When a tagging gun's pawl climbs over the clip's necks, it tries to lift the clip. This part must stop that, yet let the clip go down freely and let the user pull it out by hand.

Datum: where the clip's centreline crosses the needle's axis; x rearward, z up, depth from the body's parting plane.

- Necks: 0.5 mm thick, one resting on the axis. The pawl lifts with under 0.5 N.
- Body: two pegs, 2.06 mm in diameter, at (-5.5, -17) and (-6.5, -22.5), rising 1.5 mm from seats at depth 2.85 toward the parting.
- Room: a wall 4.3 mm ahead of the datum. Beside the necks, the needle's knife fills the depth to 0.92 and the pawl starts at 2.0.

It yields at every fastener. Indoors; 200,000 a year.

A springy blade with a barb does this in one piece, without a separate spring. Acetal stands repeated bending well.

The foot has two 2.0 mm holes and presses onto the 2.06 mm pegs. From it the blade rises about 15 mm to the necks; it is 1.6 mm thick and 1.8 mm wide. The barb's rounded tip reaches just under 0.4 mm past the necks' centreline, so a passing neck bends the blade about 0.6 mm. The strain is 3 x 1.6 x 0.6 / (2 x 15²) = 0.6 %, low enough for every shot. The blade keeps more than 0.4 mm from the wall ahead.

The tip sits 0.55 mm above the axis, just over the resting neck. The barb's top slopes steeply, so the clip slides down past it. Its underside slopes 18 degrees, so it holds against the pawl but lets go at a hand pull that I estimate at 2 N, or 5 N if rough.

The barb is 0.8 mm wide, to pass between knife and pawl.

The model, in CadQuery:

```python
"""Clip catch. The brief's datum lies at x = 16.5, z = 115.5; y is the depth from the parting plane."""

from math import radians, tan
import cadquery as cq

AXIS = 115.5
PEG_D = 2
CLIP = 16.5
BARB, BARB_W, BARB_HOLD, BARB_RAMP = (CLIP + 0.4, AXIS + 0.55), 0.8, 18, 25  # its tip and width; slopes of its underside and of its lead-in
CATCH_X, CATCH_T, CATCH_Y, CATCH_W, CATCH_ROOT, CATCH_PEGS = 14.9, 1.6, 1.05, 1.8, 101, [(11, 98.5), (10, 93)]


def side(y):
    """A workplane in x and z at y; extrusions run to -y."""
    return cq.Workplane("XZ", origin=(0, y, 0))


(x, z), front, rise = BARB, CATCH_X - CATCH_T, 1.8
under, foot = z - 0.7 * tan(radians(BARB_HOLD)), CATCH_PEGS[1]
blade = (
    side(CATCH_Y)
    .polyline([(CATCH_X, z + rise), (front, z + rise), (front, CATCH_ROOT), (foot[0] - 1.5, CATCH_ROOT), (foot[0] - 2.3, foot[1] - 2.3), (foot[0] + 2.3, foot[1] - 2.3), (CATCH_X, CATCH_ROOT - 2)])
    .close()
    .extrude(-CATCH_W)
    .edges("|Y")
    .filter(lambda e: e.Center().z < z)
    .fillet(1.2)
    .cut(side(CATCH_Y).pushPoints(CATCH_PEGS).circle(PEG_D / 2).extrude(-CATCH_W))
)
barb = (  # between the knife and the pawl
    side(CATCH_Y)
    .polyline([(CATCH_X, under), (x - 0.7, under), BARB, (x - rise * tan(radians(BARB_RAMP)), z + rise), (CATCH_X, z + rise)])
    .close()
    .extrude(-BARB_W)
    .edges(">X")
    .fillet(0.1)
)

result = blade.union(barb)
```
